- Closes a snap mechanism from above, carries the free ends of its spindles, and is the track on which a toothed rack slides.
- Datum: switch axis, on the front plate's face where this piece rests.
- Spindles, 6 mm, at (49, −5) and (−49, 5). Their ends reach 1.4 above the face and press sideways with up to about 1.9 kN, when a full hand pull meets a welded contact.
- Drive pins, 6 mm, pass through, swinging at radius 10 about the spindles from 15° to 105°, and half round from that on the left.
- Guide pins, 6 mm, at (38, −2.4) and (−38, 2.4).
- Selector's journal, 16 mm, at the centre.
- Screws, 2.9 mm, at (80, 18.5), (102, 18.5), (−80, −18.5), (−102, −18.5).
- Cover around it: 215 × 46 inside. Rack starts 2 above the face.
- 10,000 a year.

Position matters most here: spindles and guide pins must line up with the rack, or it binds. One steel plate holds them all, and every hole is pierced at one station, so the spacing comes from the tool.

The plate is 214.4 × 45.7 × 2, an easy fit in the cover. Spindle and guide pin holes have 0.1 mm of play. The journal's hole has 0.6, because the selector has its bearing elsewhere. Curved slots of 6.8 let the drive pins swing.

The spindle's end is the tight spot: 1,900/(6 × 1.4) = 226 MPa, close to the yield of this sheet. It occurs only under a full pull on a welded switch, so I keep mild steel and have that case tested. Zinc plating protects the plate.

The model, in build123d:

```python
"""Tray."""

from math import cos, radians, sin
from build123d import *

WALL = 2.5
GEARBOX_L = 223
GEARBOX_H = 51
STOP_WALL, INSIDE = 4, GEARBOX_H / 2 - WALL
PIN = 6
SPINDLE = 6
ROCKER_X = 49
ROCKER_Y = -5
SWING = 90
DRIVE_R = 10
DRIVE_ANGLE = 15
TRAY_T = 2
JOURNAL_D = 16
PLUNGER_X = 39
GEARBOX_SCREWS = (80, 102), 18.5
CUT, CENTRE = Mode.SUBTRACT, [(0, 0)]


def spoke(r, angle):
    return Vector(r * cos(radians(angle)), r * sin(radians(angle)))


def both(x, y):
    """A place on the right side, and the same on the left."""
    return [(x, y), (-x, -y)]


def holes(places, d, z0, z1):
    with Locations(*[(*p, (z0 + z1) / 2) for p in places]):
        Cylinder(d / 2, abs(z1 - z0), mode=CUT)


SPINDLES = both(ROCKER_X, ROCKER_Y)
GUIDE_PINS = both(PLUNGER_X - 1, ROCKER_Y + spoke(DRIVE_R, DRIVE_ANGLE).Y)  # they stand in the rack's slots, and take its side load
COVER_SCREWS = [place for x in GEARBOX_SCREWS[0] for place in both(x, GEARBOX_SCREWS[1])]


def arc_slots(radius, start, width):
    """The slots in which the rockers' pins swing."""
    with BuildSketch(mode=Mode.PRIVATE) as slots:
        with Locations(Location(SPINDLES[0]), Location(SPINDLES[1], 180)):
            SlotArc(Edge.make_circle(radius, start_angle=start, end_angle=start + SWING), width)
    return slots.sketch


with BuildPart() as tray:
    with BuildSketch():
        RectangleRounded(GEARBOX_L - 2 * STOP_WALL - 0.6, 2 * INSIDE - 0.3, 2)
        add(arc_slots(DRIVE_R, DRIVE_ANGLE, PIN + 0.8), mode=CUT)
    extrude(amount=TRAY_T)
    holes(CENTRE, JOURNAL_D + 0.6, 0, TRAY_T)
    holes(SPINDLES, SPINDLE + 0.1, 0, TRAY_T)
    holes(GUIDE_PINS, PIN + 0.1, 0, TRAY_T)
    holes(COVER_SCREWS, 3.2, 0, TRAY_T)

result = tray.part
```
